A table clamp is tightened by a small sliding bar through its 8 mm spindle, which has a 4.2 mm cross hole. One hand pushes with 50 N and has to produce 2.3 N m with the bar slid right over to one side. Each end carries a 9 mm ball that keeps the bar in the hole; its seating face is 4 mm from its centre and is tapped M3, 5.3 mm deep. The bench's frame may come within 68 mm of the spindle's axis. Two go into every rig, so 600 a year, used indoors.

2.3 N m at 50 N asks for a 46 mm lever. Slid right over, the near ball rests on the spindle, 4 mm from its axis. A bar with 46 mm between shoulders then puts the far ball's centre 46 − 4 + 4 = 46 mm from the axis. The far end reaches about 50 mm from the axis, inside the 68 mm allowed.

The bar is 4 mm, to slide in the 4.2 mm hole. It bends most at the spindle's surface: 50 × 42 / 6.28 = 334 MPa. Mild steel would stay bent, so it is turned from drawn C45 and nickel plated. Each end has an M3 stud 4.5 mm long, with a 2.3 mm relief behind the thread so that the ball seats on the shoulder. At the relief the lever is only about 4 mm, and the stress stays near 170 MPa.

CAD program (FreeCAD, mm):

```python
"""Tommy bar."""

import FreeCAD as App
import Part
from FreeCAD import Vector

LEAD_IN = 0.3
BAR_D = 4
BAR_L = 46
BAR_STUD, BAR_RELIEF_D, BAR_RELIEF = 4.5, 2.3, 1.1  # M3


def half_section(*points):
    """The outline of a round piece, as (radius, z)."""
    outline = [Vector(r, 0, z) for r, z in points]
    return Part.Face(Part.makePolygon(outline + outline[:1]))


shoulder, end = BAR_L / 2, BAR_L / 2 + BAR_STUD
half = [
    (BAR_D / 2, shoulder),
    (BAR_RELIEF_D / 2, shoulder),
    (BAR_RELIEF_D / 2, shoulder + BAR_RELIEF),
    (3 / 2, shoulder + BAR_RELIEF),
    (3 / 2, end - LEAD_IN),
    (3 / 2 - LEAD_IN, end),
    (0, end),
]
section = half_section(*half, *[(r, -z) for r, z in half[::-1]])
bar = section.revolve(Vector(0, 0, 0), Vector(0, 0, 1), 360)

result = bar
Part.show(result)
```
